The front of a greeter robot's upper body needs a smooth painted cover, 150 a year, that meets a matching back half in the plane of the shoulder axes. Heights are from the floor. The foot drops 8 mm into a waist band whose rim, 918 mm high, opens 212 mm wide and 100 mm forward. A collar covers the top at 1254 mm. Turning shoulder caps, 105 mm across, begin 157.5 mm either side of the middle at 1148 mm. A chest shield is bonded on outside. Its four legs, 17 mm thick where they pass the cover, run back to the frame at ±45 mm, 1078 and 1176 mm high, and its loudspeaker seat, 62 mm square, lies at 1126 mm. The loudspeaker, 66 mm square, is already screwed to the back of that seat when the shield goes on from the front. Guests may push with 40 N.

A cover some 340 mm high and 312 mm wide does not pay for an injection tool at 150 a year. I form it from 5 mm ABS sheet over one mould, which leaves about 3.1 mm.

The shell is widest at its seam, and from there the sides lean in by 3.5 degrees, so it lifts off the mould. It is trimmed flat 156 mm from the middle. That opens the sides for the shoulders and leaves 1.5 mm to the turning caps, which hide the thin edge.

The foot ends at 910 mm, 8 deep in the band with 1 mm free round it. The top stops 1.5 mm short of the collar.

Four 18 mm holes pass the shield's legs, and a 70 mm square window its seat with the loudspeaker, which has 2 mm free all round. The push therefore goes through the legs to the frame, and the shell needs no screw holes of its own.

The part in CadQuery (millimetres):

```python
"""Torso front."""

import math
import cadquery as cq

TORSO = [(892, 103, 99, 85, 2.5), (918, 105, 101, 87, 2.5), (960, 114, 107, 91, 2.5), (1020, 135, 120, 96, 2.6), (1080, 155, 134, 100, 2.6),
         (1145, 165, 137, 104, 2.6), (1190, 157, 124, 100, 2.6), (1220, 133, 102, 89, 2.4), (1241, 94, 76, 71, 2.2), (1256, 62, 58, 57, 2),
         (1282, 46, 46, 46, 2)]
TORSO_WALL = 3.1
TORSO_FOOT = 910
TORSO_TOP = 1254
TORSO_SIDE = 156
DRAFT, DRAFT_FADE = 3.5, 35  # the halves lean in from a seam down each side
BOND = 0.15
PANEL_Z = 1126
SPEAKER_SQ = 66
LEG_X, LEG_Z, LEG_D, LEG_END = 45, (1078, 1176), 14, 51  # where the torso's halves meet the frame
COLLAR_GAP = 1.5


def sizes_at(rows, z):
    """The sizes of a row at any height, on curves that pass through the rows and never overshoot them."""
    k = min(max(sum(row[0] <= z for row in rows) - 1, 0), len(rows) - 2)

    def rate(i, c):
        return (rows[i + 1][c] - rows[i][c]) / (rows[i + 1][0] - rows[i][0])

    def slope(i, c):
        p, q = rate(max(i - 1, 0), c), rate(min(i, len(rows) - 2), c)
        return 2 * p * q / (p + q) if p * q > 0 else 0

    a, b = rows[k], rows[k + 1]
    h = b[0] - a[0]
    t = (z - a[0]) / h
    return [(1 + 2 * t) * (1 - t) ** 2 * a[c] + t * (1 - t) ** 2 * h * slope(k, c) + t * t * (3 - 2 * t) * b[c] + t * t * (t - 1) * h * slope(k + 1, c)
            for c in range(1, len(a))]


def on_section(half, deep, n, turn):
    """x and depth on half a section, from turn 0 at +x to pi at -x; beyond these it runs on straight."""
    c, s = math.cos(turn), math.sin(turn)
    if s < 0:
        return math.copysign(half, c), deep * s
    r = (abs(c) ** n + s ** n) ** (-1 / n)
    return half * r * c, deep * r * s


def on_skin(rows, z, turn, depth=0.0):
    """The point that lies depth under the outside of the shell's front half."""
    def plain(z, turn):
        half, front, _, n = sizes_at(rows, z)
        x, y = on_section(half, front, n, turn)
        return cq.Vector(x, -y, z)

    point = plain(z, turn)
    out = (plain(z + 0.1, turn) - plain(z - 0.1, turn)).cross(plain(z, turn + 0.001) - plain(z, turn - 0.001)).normalized()
    lean = math.tan(math.radians(DRAFT)) * DRAFT_FADE * (1 - math.exp(point.y / DRAFT_FADE))
    return point - out * (depth + lean)


def section_heights(rows, step=34):
    """Heights for a loft's sections: even along the outline, closer where it turns."""
    fine = [rows[0][0] + (rows[-1][0] - rows[0][0]) * k / 600 for k in range(601)]
    widths = [sizes_at(rows, z)[0] for z in fine]
    slants = [math.atan2(b - a, fine[1] - fine[0]) for a, b in zip(widths, widths[1:])]
    run = [0]
    for s, t in zip(slants, [slants[0], *slants]):
        run.append(run[-1] + (fine[1] - fine[0]) / math.cos(s) + 90 * abs(s - t))
    count = round(run[-1] / step)
    return [fine[0], *(fine[sum(r <= run[-1] * k / count for r in run)] for k in range(1, count)), fine[-1]]


def torso_body(depth):
    """The solid inside the front half of the torso, depth under its outside; it runs past the seam and both ends."""
    wires = []
    heights = section_heights(TORSO)
    for z in heights:
        past = 14 / sizes_at(TORSO, z)[1]
        points = [on_skin(TORSO, z, -past + (math.pi + 2 * past) * k / 20, depth) for k in range(21)]
        if z in (heights[0], heights[-1]):
            points = [cq.Vector(p.x, p.y, points[10].z) for p in points]
        wires.append(cq.Wire.assembleEdges([
            cq.Edge.makeSpline(points, parameters=list(range(21))),
            cq.Edge.makeLine(points[-1], points[0]),
        ]))
    return cq.Workplane(obj=cq.Solid.makeLoft(wires))


block = cq.Workplane("XY", origin=(0, -300, TORSO_FOOT)).box(
    2 * TORSO_SIDE, 300 - BOND, TORSO_TOP - COLLAR_GAP - TORSO_FOOT, centered=(True, False, False)
)

# where the front half of the torso is screwed to the frame
legs = (
    cq.Workplane("XZ", origin=(0, -LEG_END, 0))
    .pushPoints([(x, z) for x in (LEG_X, -LEG_X) for z in LEG_Z])
    .circle((LEG_D + 4) / 2)
    .extrude(120)
)

speaker_window = (
    cq.Workplane("XZ", origin=(0, 0, PANEL_Z))
    .rect(SPEAKER_SQ + 4, SPEAKER_SQ + 4)
    .extrude(300)
    .edges("|Y")
    .fillet(8)
)

result = (
    torso_body(0)
    .intersect(block)
    .cut(torso_body(TORSO_WALL))
    .cut(legs)
    .cut(speaker_window)
)
```
